This head holds the fixed hollow rod of a 300 bar lifting cylinder and brings oil to it. Datum: its lower face.

- Rod, from below: 4 mm relief, M64 × 2 thread 29 mm long, then a 58 mm sealed nose; 56.5 mm from shoulder to end face, which must seat. Bore 40 mm. Tightened with 2,000 N m, then locked by a brass-tipped M8 screw at 20 mm.
- Feed tube on the axis: 16 mm, standing 14.7 mm past the rod's end.
- Head block round it: 120 mm bore, underside at 14 mm, top at 52 mm, with a keyway for a 14 × 9 × 32 key centred at 34 mm, and a grease nipple that opens into the bore at 27 mm.
- A split ring, 11.5 mm thick with a 104.6 mm bore, lies on the block and carries 128 kN down. A fault pushes 236 kN up.
- A retaining ring over the split ring, with a wiper on the head, reaches 79 mm, and its screws' heads 83 mm.
- It must pass up a 144 mm square tube.
- Ports: two G1/2, one G1/4, and a size 10 load-holding cartridge.
- 150 a year, outdoors.

Apart from its ports, flats and keyseat the head is round, so it is turned from S355 bar and then milled and drilled. The turning centre in its end face is made with a 5 mm centre drill of 60°, and its cone is 10.6 mm wide. A 90° cone does not seat a lathe's usual 60° centre, which would touch only the edge of the 5 mm hole. The drill goes 12 mm deep and leaves 5 mm of steel over the 10 mm centre hole, where 300 bar pushes with 2.4 kN, or 15 N/mm² in shear.

A 138 mm flange, 13.8 mm thick, meets the block's underside and takes the push. Its flats, 125 mm apart, take the tightening spanner. A groove with a 104 mm root takes the split ring. It is 0.8 mm wider than the ring, and the flange has only 0.2 mm of play, so a push reaches the flange first.

The socket's floor is 56 mm deep, so the rod seats there and not on its shoulder. A 16 mm bore beyond it takes the feed tube.

The ports lie at 107 mm, above the block, on milled spot faces. The cartridge's nose connects to the rod's bore by drilled galleries, so no hose lies between valve and load. The extend port reaches the centre hole by an 8 mm gallery at 24°.

The part in FreeCAD (millimetres):

```python
"""Port head."""

import FreeCAD as App
import Part
from FreeCAD import Vector
from math import cos, radians, sin, tan


class Bore:
    def __init__(self, d, depth, tap=0, pitch=0, thread=0):
        self.d, self.depth, self.tap, self.pitch, self.thread = d, depth, tap, pitch, thread


GUIDE_TOP = 470
HEAD_SCREW_Z = 455
BLOCK_T = 10
BLOCK_SPIGOT_L = 28
BLOCK_TOP = GUIDE_TOP + BLOCK_T
HEAD_D = 120
HEAD_KEY_W, HEAD_KEY_H, HEAD_KEY_L, HEAD_KEY_SUNK = 14, 9, 32, 5.5  # DIN 6885 A: it keeps rod and ports from turning with the barrel
SPLIT_ROOT = 104
SPLIT_T = 11.5
FEED_D = 16
ROD_THREAD_D = 64
ROD_NOSE_D = 58
RELIEF = 4
SOCKET_L, SOCKET_THREAD_L, FEED_SEAT_L = 56, 35, 15
HEAD_AT, HEAD_L = 428, 129
HEAD_FLANGE_D, HEAD_FLANGE_AF = 138, 125  # it puts the cylinder's push into the head block, and its flats take a spanner
HEAD_FLOAT, SPLIT_PLAY = 0.2, 0.8  # under a push the flange meets the block well before the split ring is lifted
HEAD_FLANGE_T = GUIDE_TOP - BLOCK_SPIGOT_L - HEAD_FLOAT - HEAD_AT
HEAD_OUT = [(HEAD_FLANGE_D - 4, 0), (HEAD_FLANGE_D, 2), (HEAD_FLANGE_D, HEAD_FLANGE_T - 0.5), (HEAD_FLANGE_D - 1, HEAD_FLANGE_T), (HEAD_D - 0.2, HEAD_FLANGE_T),
            (HEAD_D - 0.2, HEAD_L - 1), (HEAD_D - 2.2, HEAD_L)]
# Grooves as (root diameter, z, width)
HEAD_GROOVES = [(HEAD_D - 3, HEAD_SCREW_Z - HEAD_AT - 2, 4), (SPLIT_ROOT, BLOCK_TOP - HEAD_AT - SPLIT_PLAY, SPLIT_T + SPLIT_PLAY)]
PORT_Z, PORT_OFF, PORT_SEAT, GAUGE_ANGLE, GAUGE_SEAT = 107, 19, 50, -102, 56
PORT_ROOM, GAUGE_ROOM = 38, 28  # spot faces that take a socket spanner; valve and extend port share one
PORT_HOLE = Bore(19, 18, 20.96, 1.814, 15)  # ISO 1179 port G1/2
GAUGE_HOLE = Bore(11.8, 17, 13.16, 1.337, 14.5)  # ISO 1179 port G1/4
VALVE_HOLE, VALVE_LANDS = Bore(20.5, 20, 22.23, 1.814, 14), [Bore(19.05, 36), Bore(17.48, 47.6)]
VALVE_MOUTH_D, VALVE_MOUTH_ANGLE, VALVE_LEAD_ANGLE = 23.9, 15, 20  # ISO 11926 seat for its O-ring, and the lead-ins to its lands
VALVE_MOUTH_L = (VALVE_MOUTH_D - VALVE_HOLE.tap) / 2 / tan(radians(VALVE_MOUTH_ANGLE))
VALVE_CONES = [[(VALVE_MOUTH_D, 0), (VALVE_HOLE.tap, VALVE_MOUTH_L)]] + [
    [(above.d, above.depth), (land.d, above.depth + (above.d - land.d) / 2 / tan(radians(VALVE_LEAD_ANGLE)))] for above, land in zip([VALVE_HOLE, *VALVE_LANDS], VALVE_LANDS)]
GALLERY_D = 8
LIFT_GALLERY, NOSE_GALLERY, GAUGE_GALLERY = Bore(GALLERY_D, 28), Bore(GALLERY_D, 55), Bore(7, 41)
EXTEND_ANGLE, EXTEND_FROM = 24, 32  # a radial gallery from the extend port's floor to the feed tube
EXTEND_SPOT_D, EXTEND_SPOT = 10, 8  # it starts on a spot face, whose cutter passes the port's thread
PILOT_ANGLE, PILOT_DEPTH, PILOT_HOLE = -45, 17.5, Bore(3, 23)  # from the valve's pilot chamber to that gallery
CENTRE_HOLE = Bore(10, PORT_Z + 2)
LOAD_R, LOAD_HOLE = 17, Bore(6, PORT_Z - SOCKET_L)  # from the rod's bore to the valve's nose and the gauge port
HEAD_LOCK_Z, HEAD_LOCK_HOLE = 20, Bore(6.8, 33, 8, 1.25, 31)
# The turning centre in the end face, by a 5 mm centre drill of 60 degrees, as (diameter, z) from that face
END_CENTRE = [(0, -12), (5, -10.5), (5, (5 - 10.6) / 2 / tan(radians(30))), (10.6, 0)]
HEAD_KEY_Z = 34


def polar(angle, r, across=0):
    """The point at radius r and that angle, moved across toward larger angles."""
    s, c = sin(radians(angle)), cos(radians(angle))
    return (r * s + across * c, r * c - across * s)


def radial(angle, r, z, across=0):
    """A place on the side of a piece: its z points outward and its x along the axis."""
    along, out = Vector(0, 0, 1), Vector(*polar(angle, 1), 0)
    return App.Placement(Vector(*polar(angle, r, across), z), App.Rotation(along, out.cross(along), out, "ZXY"))


def placed(shape, place):
    """A copy of the shape at that place."""
    return shape.transformed(place.toMatrix())


def revolved(outside, inside=None):
    """The solid turned about the z axis from the YZ plane: both lists give (diameter, z) from the lower end up."""
    inside = inside or [(0, outside[0][1]), (0, outside[-1][1])]
    points = [Vector(0, d / 2, z) for d, z in outside + inside[::-1]]
    return Part.Face(Part.makePolygon(points + points[:1])).revolve(Vector(0, 0, 0), Vector(0, 0, 1), 360)


def groove_ring(groove, rim):
    """The room of a groove, from its root to the diameter rim, turned from the XZ plane."""
    root, z, width = groove
    ring = revolved([(rim, z), (rim, z + width)], [(root, z), (root, z + width)])
    return ring.rotated(Vector(0, 0, 0), Vector(0, 0, 1), -90)


def bit(hole, flat=False, over=0):
    """The room of a hole that goes down from z = 0, begun `over` above a curved face."""
    steps = [(0, -hole.depth - (0 if flat else hole.d / 2 * tan(radians(31)))), (hole.d, -hole.depth)]
    if hole.tap:
        steps += [(hole.d, -hole.thread), (hole.tap, -hole.thread)]
    steps.append((hole.tap or hole.d, over))
    return revolved(steps, [(0, over)])


def slot(length, width, height):
    """A slot along x with that length between its centres, raised from z = 0."""
    a, r = length / 2, width / 2
    outline = Part.Wire([
        Part.LineSegment(Vector(-a, -r, 0), Vector(a, -r, 0)).toShape(),
        Part.Arc(Vector(a, -r, 0), Vector(a + r, 0, 0), Vector(a, r, 0)).toShape(),
        Part.LineSegment(Vector(a, r, 0), Vector(-a, r, 0)).toShape(),
        Part.Arc(Vector(-a, r, 0), Vector(-a - r, 0, 0), Vector(-a, -r, 0)).toShape(),
    ])
    return Part.Face(outline).extrude(Vector(0, 0, height))


QUARTER_TURN = App.Placement(Vector(0, 0, 0), App.Rotation(Vector(0, 0, 1), 90))
UPWARD = App.Rotation(Vector(1, 0, 0), 180)
EXTEND_PORT, VALVE_PORT = radial(0, PORT_SEAT, PORT_Z, PORT_OFF), radial(0, PORT_SEAT, PORT_Z, -PORT_OFF)
LIFT_PORT, GAUGE_PORT = radial(-90, PORT_SEAT, PORT_Z, PORT_OFF), radial(GAUGE_ANGLE, GAUGE_SEAT, PORT_Z)
EXTEND_PLACE, LOAD_PLACE = radial(EXTEND_ANGLE, EXTEND_FROM, PORT_Z), App.Placement(Vector(*polar(GAUGE_ANGLE, LOAD_R), SOCKET_L), UPWARD)
PILOT_PLACE = App.Placement(Vector(VALVE_HOLE.d / 2 - PORT_OFF, PORT_SEAT - PILOT_DEPTH, 0), App.Rotation()) * radial(PILOT_ANGLE, 0, PORT_Z)
HEAD_LOCK_PLACE, HEAD_KEY_PLACE = radial(180, HEAD_D / 2, HEAD_LOCK_Z), radial(90, HEAD_D / 2 - HEAD_KEY_SUNK, HEAD_KEY_Z)
HEAD_RELIEF = [(ROD_THREAD_D + 0.5, SOCKET_THREAD_L), (ROD_THREAD_D + 0.5, SOCKET_THREAD_L + RELIEF)]
SOCKET = [(ROD_THREAD_D + 0.4, 0), (ROD_THREAD_D, 0.2), (ROD_THREAD_D, SOCKET_THREAD_L), *HEAD_RELIEF,
          (ROD_NOSE_D + 1.6, SOCKET_THREAD_L + RELIEF), (ROD_NOSE_D, SOCKET_THREAD_L + RELIEF + 1.5),
          (ROD_NOSE_D, SOCKET_L), (FEED_D + 2.4, SOCKET_L), (FEED_D, SOCKET_L + 1.2 / tan(radians(30))), (FEED_D, SOCKET_L + FEED_SEAT_L)]


def valve_cavity():
    """From the seat down: the O-ring's cone, the thread, and two lands, each with its lead-in."""
    mouth, upper, lower = VALVE_CONES
    steps = mouth + [(VALVE_HOLE.tap, VALVE_HOLE.thread), (VALVE_HOLE.d, VALVE_HOLE.thread)] + upper + lower
    steps.append((VALVE_LANDS[-1].d, VALVE_LANDS[-1].depth))
    return revolved([(d, -depth) for d, depth in steps[::-1]])


part = revolved(HEAD_OUT, SOCKET + [(0, SOCKET[-1][1]), (0, HEAD_L)])
part = part.common(Part.makeBox(HEAD_FLANGE_D + 2, HEAD_FLANGE_AF, HEAD_L + 2, Vector(-HEAD_FLANGE_D / 2 - 1, -HEAD_FLANGE_AF / 2, -1)))

rooms = [groove_ring(groove, HEAD_D + 2) for groove in HEAD_GROOVES]
rooms.append(placed(slot(2 * PORT_OFF, PORT_ROOM, HEAD_D / 2 - PORT_SEAT), radial(0, PORT_SEAT, PORT_Z) * QUARTER_TURN))
# Extend: the port, its gallery and the centre hole to the feed tube, and the valve's pilot
rooms += [
    placed(bit(PORT_HOLE, flat=True), EXTEND_PORT),
    placed(Part.makeCylinder(EXTEND_SPOT_D / 2, EXTEND_SPOT), EXTEND_PLACE),
    placed(bit(Bore(GALLERY_D, EXTEND_FROM), flat=True), EXTEND_PLACE),
    placed(bit(CENTRE_HOLE), App.Placement(Vector(0, 0, 0), UPWARD)),
    placed(bit(PILOT_HOLE, over=PILOT_HOLE.d), PILOT_PLACE),
]
# Lift: the port opens between the valve's lands; its nose leads to the rod's bore and to the gauge port
for place, room, hole, gallery in ((LIFT_PORT, PORT_ROOM, PORT_HOLE, LIFT_GALLERY), (GAUGE_PORT, GAUGE_ROOM, GAUGE_HOLE, GAUGE_GALLERY)):
    rooms += [
        placed(revolved([(room, 0), (room, HEAD_D / 2 - PORT_SEAT)]), place),
        placed(bit(hole, flat=True), place),
        placed(bit(gallery), place),
    ]
rooms += [
    placed(valve_cavity(), VALVE_PORT),
    placed(bit(NOSE_GALLERY), VALVE_PORT),
    placed(bit(LOAD_HOLE, flat=True, over=1), LOAD_PLACE),
    placed(bit(HEAD_LOCK_HOLE), HEAD_LOCK_PLACE),
    placed(slot(HEAD_KEY_L + 0.2 - HEAD_KEY_W, HEAD_KEY_W, HEAD_KEY_H), HEAD_KEY_PLACE),
    revolved([(d, HEAD_L + z) for d, z in END_CENTRE], [(0, HEAD_L)]),
]
for room in rooms:
    part = part.cut(room)

result = part
Part.show(result)
```
